The spine of a robot's lamp column. Datum: its axis and its lower end.

- Plates close both ends, 958 apart. Each has six M6 screws at radius 89, midway between the lamps, and one M4 earth screw at radius 63.5, behind a lamp.
- Lamps: six tubes of 26 mm, on radius 88, 60 degrees apart; their holders are as wide and stand on the plates. Light must get out as freely as possible.
- A bright reflector, 0.5 thick, slides in lengthwise behind each lamp.
- Leads: a bundle rises up the middle through a 36 mm grommet. Lamp leads rise apart from it, out of the light, at radius 62 between the lamps (16 mm grommets).
- Covers with an opening of radius 100 are lowered over it.
- Load: 200 N sideways, 910 up.
- UV-C, disinfectant.
- 400 a year.

The section is the same from end to end, so an extrusion does it in one piece: 383 m a year, sawn to 958 mm. Aluminium 6063-T6, anodised, stands both UV-C and disinfectant.

Six hollow ribs, 42 wide with faces 95 from the axis, alternate with six open troughs. The tubes stand in the troughs and reach 6 mm beyond the rib faces, so their light gets out sideways. Lips of 1.5 mm along each trough hold the reflector. The lamp leads rise at the mouths of the hollow ribs, and the bundle up the middle.

Screw ports run along the ribs, open toward the axis, so the die needs no thin pin for them. They are tapped M6, 18 deep. A smaller port takes the earth screw. It is tapped M4 at both ends after anodising: the oxide insulates, and these threads must be bare to carry the earth.

The walls are 2.4 mm. The load gives 182 N m at the foot. Counted only as a tube of 68 mm radius, the core sees under 8 MPa, and the most loaded screw 2 × 182 / (6 × 0.089) = 680 N.

CAD program (build123d, mm):

```python
"""Column core."""

import math
from build123d import *

PITCH = {3: 0.5, 4: 0.7, 5: 0.8, 6: 1, 8: 1.25}
FOOT_PLATE_TOP = 430
LAMPS = 6
LAMP_ANGLE = 15
LAMP_ANGLES = [LAMP_ANGLE + 360 / LAMPS * k for k in range(LAMPS)]
RIB_TURN = 180 / LAMPS  # from a lamp to the next rib
RIB_ANGLES = [a + RIB_TURN for a in LAMP_ANGLES]
RIB_R, RIB_W = 95, 42
TROUGH_R, TROUGH_W, TROUGH_LIP, CORE_WALL, PORT_R, PORT_THREAD = 68, 26, 1.5, 2.4, 89, 18
EARTH_R, EARTH_ANGLE, EARTH_THREAD = 63.5, LAMP_ANGLES[-1], 10  # a seventh screw port, for the earth leads alone
HEAD_Z = 1388
CORE_L = HEAD_Z - FOOT_PLATE_TOP
UP, DOWN = (Align.CENTER, Align.CENTER, Align.MIN), (Align.CENTER, Align.CENTER, Align.MAX)


def tan(degrees):
    return math.tan(math.radians(degrees))


def polar(r, degrees):
    return r * math.cos(math.radians(degrees)), r * math.sin(math.radians(degrees))


def turned(point, degrees):
    return tuple(Vector(point).rotate(Axis.Z, degrees))[:len(point)]


def outline(corners):
    """A closed sketch through corners (x, y) or (x, y, radius)."""
    points = [Vector(c[:2]) for c in corners]
    arcs = []
    for corner, before, point, after in zip(corners, points[-1:] + points, points, points[1:] + points[:1]):
        back, on = (before - point).normalized(), (after - point).normalized()
        reach = sum(corner[2:]) / tan(back.get_angle(on) / 2)
        arcs.append((point + back * reach, -back, point + on * reach))
    edges = [Edge.make_tangent_arc(*arc) for arc in arcs if (arc[0] - arc[2]).length > 1e-6]
    edges += [Edge.make_line(a[2], b[0]) for a, b in zip(arcs, arcs[1:] + arcs[:1]) if (a[2] - b[0]).length > 1e-6]
    face = Face(Wire(edges))
    return Sketch([face if face.normal_at().Z > 0 else -face])


def inset(corners, by):
    """An open run of corners moved to its left; each radius keeps its centre."""
    points = [Vector(c[:2]) for c in corners]
    ways = [(b - a).normalized() for a, b in zip(points, points[1:])]
    moved = []
    for corner, point, before, after in zip(corners, points, ways[:1] + ways, ways + ways[-1:]):
        point += Vector(0, 0, 1).cross(before + after) * (by / (1 + before.dot(after)))
        moved.append((point.X, point.Y, *[r - by * math.copysign(1, before.cross(after).Z) for r in corner[2:]]))
    return moved


def core_drill(m):
    return round(m - PITCH[m] + 0.01, 1)


PORTS = [polar(PORT_R, a) for a in RIB_ANGLES]
EARTH_PORT = polar(EARTH_R, EARTH_ANGLE)


def trough(by=0):
    """The wall of a lamp's trough, from rib to rib, about the +x axis; by moves it toward the lamp."""
    mouth = Vector(turned((RIB_R, -RIB_W / 2 + TROUGH_LIP), RIB_TURN))
    foot = Vector(TROUGH_R, TROUGH_W / 2)
    lip = mouth - (mouth - foot).normalized() * 2 * CORE_WALL
    return inset([(lip.X, lip.Y), (foot.X, foot.Y, 3), (foot.X, -foot.Y, 3), (lip.X, -lip.Y)], by)


def core_corners():
    """The extrusion's outline and its hollow: six ribs, and six troughs whose lips keep the reflectors in."""
    edge = turned((RIB_R, -RIB_W / 2), RIB_TURN)
    wall, lip = trough(), trough(TROUGH_LIP)[0]
    outside = [(*edge, 1), (*lip, 0.5), wall[0] + (0.4,), wall[1]]
    outside += [(x, -y, r) for x, y, r in outside[::-1]]
    rib_end = Vector(turned((RIB_R, RIB_W), RIB_TURN)) - Vector(edge)
    mouth = turned((RIB_R, -RIB_W / 2 + TROUGH_LIP), RIB_TURN)
    back = inset([tuple(Vector(mouth) + rib_end)[:2], mouth, wall[1], wall[2]], -CORE_WALL)
    inside = [(*back[1], 1), back[2]]
    inside += [(x, -y, r) for x, y, r in inside[::-1]]
    return [[(*turned((x, y), a), r) for a in LAMP_ANGLES for x, y, r in run[::-1]] for run in (outside, inside)]


def core_section():
    outside, inside = core_corners()
    with BuildSketch() as section:
        add(outline(outside))
        add(outline(inside), mode=Mode.SUBTRACT)
        for m, r, wall, count, angle in ((6, PORT_R, RIB_R, LAMPS, RIB_ANGLES[0]), (4, EARTH_R, TROUGH_R, 1, EARTH_ANGLE)):
            with PolarLocations(r, count, angle):  # screw ports, open toward the axis
                Circle(m / 2 + CORE_WALL)
                Rectangle(wall - r - 1, m + 2 * CORE_WALL, align=(Align.MIN, Align.CENTER))
                Circle(core_drill(m) / 2, mode=Mode.SUBTRACT)
                Rectangle(m + 1, 0.4 * m, align=(Align.MAX, Align.CENTER), mode=Mode.SUBTRACT)
    return section.sketch


with BuildPart() as core:
    extrude(core_section(), CORE_L, dir=(0, 0, 1))
    for z, align in ((0, UP), (CORE_L, DOWN)):
        with Locations(*[(*p, z) for p in PORTS]):
            Cylinder(3, PORT_THREAD, align=align, mode=Mode.SUBTRACT)  # M6
        with Locations((*EARTH_PORT, z)):
            Cylinder(2, EARTH_THREAD, align=align, mode=Mode.SUBTRACT)  # M4

result = core.part
```
